This is the second, outer layer of insulation on the back of an oven chamber that runs at 150 °C. The first layer is in place and is 25 mm thick. The pins that hold both are made for 50 mm in all.

Places are from the chamber's axis, seen from the front, x right and z up, in mm. The layer must cover the ends of the side insulation, which reach 203 left and right and 190.5 up and down. Pins of 3 mm stand at (0, 100), (0, -100) and (110, 0).

Two pipes come out of the back and turn left within this layer's depth: one of 10 mm from (-88, 94), one of 8 mm from (-113, 117). An earth wire from (-50, -23) and a sensor lead from (-126, -102) also leave to the left. The earth wire's M4 stud stands on a stiffener level with the first layer and reaches 12 mm into this one; its nuts are 8.1 across corners. Below this layer, at x = ±100, lie the feet of two brackets; their screw heads, 9.5 across, reach up to z = -189.3.

The layer goes on from behind, after pipes and wires are fitted. 1,200 a year.

Pipes and wires are already there when this layer arrives, so closed holes would not work. Each one gets a slit, open at the left edge and through the full thickness, and the sheet is simply pushed on from behind.

All four slits are 12 mm wide. That leaves 1 mm on each side of the larger pipe and 2 mm on the smaller, and 2 mm beside the earth stud's nuts. They end 6 mm past each centre, with rounded ends.

The sheet is 406 x 381 mm, to cover the side insulation's ends, and 25 mm thick, to fill the pins. Ceramic fibre board stands the heat with a wide margin. It is cut flat on the cutting table, which needs no tool for this outline.

Three 3 mm holes take the pins. Two notches in the lower edge, 20 mm wide and 11.5 mm deep, clear the brackets' screw heads, which reach 1.2 mm above that edge.

The model, in OpenSCAD:

```openscad
// Rear outer insulation. The earth wire and the probe's lead each lie in a slit, over the inner layer.
// Drawn flat, from the chamber's axis and seen from the front: x right, y up (z in the cabinet). z = 0 is the rear face.

$fn = 96;

SIDES = [-1, 1];
HEIGHT = 438;
FOOT_H = 32;
MID_Z = FOOT_H + HEIGHT / 2;
LEADS_Z = 400;
GROMMETS = [for (z = [LEADS_Z, 228, 152]) [356, z]];
GAUGE_AT = [-207, 368];
CHAMBER_X = 68;
CHAMBER_W = 300;
CHAMBER_H = 275;
WALL_T = 3;
OUTER_W = CHAMBER_W + 2 * WALL_T;
OUTER_H = CHAMBER_H + 2 * WALL_T;
RIB = 25;
BACK_RIB_X = 50;
PROBE_AT = [-58, 149];
PUMP_PORT = [-20, 345];  // x, z in the back wall
GAUGE_PORT = [-45, GAUGE_AT[1]];
RAIL_X = 100;
RAIL_TOP = 56;
TOE_H = 12;
BRACKET_W = 16;
BRACKET_T = 2;
CHAMBER_EARTH_AT = [CHAMBER_X - BACK_RIB_X, GROMMETS[1][1]];  // on the back's left stiffener
SLAB_T = RIB;
SLAB_NOTCH_R = 6;
SLAB_SLOT = 12;
SLAB_PLAY = 2;
SLAB_PINS = [[0, 100], [0, -100], [110, 0]];  // from the chamber's axis

// A place as measured from the chamber's axis.
function off_axis(xz) = [xz[0] - CHAMBER_X, xz[1] - MID_Z];

module rounded_rectangle(w, h, r) {
    offset(r = r)
        square([w - 2 * r, h - 2 * r], center = true);
}

// Both rear layers have holes for their pins and room for the brackets.
// A slit from the left passes each pipe, and each place given.
module rear_layer(slits = []) {
    left = -OUTER_W / 2 - 2 * SLAB_T;
    difference() {
        square([OUTER_W + 4 * SLAB_T, OUTER_H + 4 * SLAB_T], center = true);
        for (p = SLAB_PINS)
            translate(p)
                circle(r = 1.5);
        for (s = SIDES)
            translate([s * RAIL_X, RAIL_TOP - MID_Z])
                rounded_rectangle(BRACKET_W + 2 * SLAB_PLAY, 2 * (TOE_H + 2 * BRACKET_T), SLAB_NOTCH_R);
        for (xz = concat([PUMP_PORT, GAUGE_PORT], slits)) {
            p = off_axis(xz);
            translate([left, p[1]])
                rounded_rectangle(2 * (p[0] - left) + SLAB_SLOT, SLAB_SLOT, SLAB_NOTCH_R - 0.5);
        }
    }
}

linear_extrude(height = SLAB_T)
    rear_layer([CHAMBER_EARTH_AT, PROBE_AT]);
```
